Two uprights stand side by side in a serving robot's column and carry two cantilevered trays. This is the left one, 3,000 a year.

Heights are from its lower end; all holes lie on the middle of their face.

- **Outer side:** a 3 mm foot plate, with M6 bolts at 27 and 77 mm and 5 mm locating pins at 13 and 91. Two 5 mm tray beams, with bolts at 344, 388, 591 and 635 and pins at 332, 400, 579 and 647. All are fitted from outside.
- **Rear face:** a plate tapped M5 at 617 and 655.
- **Front face, 25 mm ahead of the rear one:** a cover, held by 4.2 mm screws that pass from the rear at 247 and 537.

The trays bend each upright rearward with 13.7 N m. Keep at least 40 mm free between the pair, whose outer faces are 104 mm apart, and stay under 680 mm long.

The cover and the rear plate fix the depth at 25 mm, and the cable space allows up to 32 mm of width. A rectangular tube of 30 × 25 × 4 mm fits and leaves 44 mm between the pair. It is sawn to 669 mm and drilled in a jig, with no mould to pay for, only an extrusion die, as this section is not a common stock size.

The weakest section under full bending is at the cover screw 247 mm up: 13,700 / 2,083 = 6.6 MPa, so stiffness and joints matter more than strength.

The outer wall has 8.7 mm holes for M6 clinch nuts, which enter through 12 mm holes in the inner wall. A bolt then clamps one 4 mm wall and can't crush the tube. The M5 screws work the same way: their heads pass 10.5 mm holes in the front and seat on the rear wall, in 5.5 mm holes.

The 5 mm pin holes set the trays' height and level, so the bolts have only to clamp.

The part in build123d (millimetres):

```python
"""Left upright. Its lower end is at Z = 0, its outer side faces -X and its front +Y.

The heights named below are above the ground, those of the ears above their tray's floor; TUBE_Z0 is the lower end's.
"""

import math
from build123d import *

X, Y, Z = Vector(1, 0, 0), Vector(0, 1, 0), Vector(0, 0, 1)
SIDES = (-1, 1)
BOSS_DRAFT = 0.6
CLINCH = {4: (5.4, 7.9, 2), 6: (8.7, 11, 4)}  # self-clinching nuts: hole, body, height
TUBE_W = 30
TUBE_H = 25
TUBE_WALL = 4
TUBE_Z0 = 223
TUBE_Z1 = 892
DOWEL_D = 5
FOOT_PIN_ZS = (236, 314)
EAR_PIN_ZS = (-28, 40)
FOOT_BOLT_ZS, COVER_SCREW_ZS, NECK_BOLT_ZS = (250, 300), (470, 760), (840, 878)
TRAY_ZS = (583, 830)
EAR_BOLT_ZS = (-16, 28)


def peg(point, way, d, length, draft=BOSS_DRAFT):
    """A boss or a core pin: d across at its tip, and wider along way."""
    if not draft:
        return Solid.make_cylinder(d / 2, length, Plane(point, z_dir=way))
    return Solid.make_cone(d / 2, d / 2 + length * math.tan(math.radians(draft)), length, Plane(point, z_dir=way))


def bore(point, way, d, length):
    return peg(point, way, d, length, 0)


CROSS_BOLT_ZS, DOWEL_ZS = ([*foot, *(tray + z for tray in TRAY_ZS for z in ear)] for foot, ear in ((FOOT_BOLT_ZS, EAR_BOLT_ZS), (FOOT_PIN_ZS, EAR_PIN_ZS)))


def upright_holes(side):
    """Way, height, and diameter in the near and the far wall. A clinch nut or an M5 screw's head passes the near wall, so that only the far one is clamped. Pins and cover screws have equal holes in both."""
    across = [(side * X, z, CLINCH[6][1] + 1, CLINCH[6][0]) for z in CROSS_BOLT_ZS] + [(side * X, z, DOWEL_D, DOWEL_D) for z in DOWEL_ZS]
    return across + [(-Y, z, 10.5, 5.5) for z in NECK_BOLT_ZS] + [(Y, z, 4.5, 4.5) for z in COVER_SCREW_ZS]


side = -1

with BuildPart() as tube:
    with BuildSketch():
        Rectangle(TUBE_W, TUBE_H)
        Rectangle(TUBE_W - 2 * TUBE_WALL, TUBE_H - 2 * TUBE_WALL, mode=Mode.SUBTRACT)
    extrude(amount=TUBE_Z1 - TUBE_Z0)
    add([bore(Z * (z - TUBE_Z0), t * way, d, TUBE_W) for way, z, *ds in upright_holes(side) for t, d in zip(SIDES, ds)], mode=Mode.SUBTRACT)

result = tube.part
```
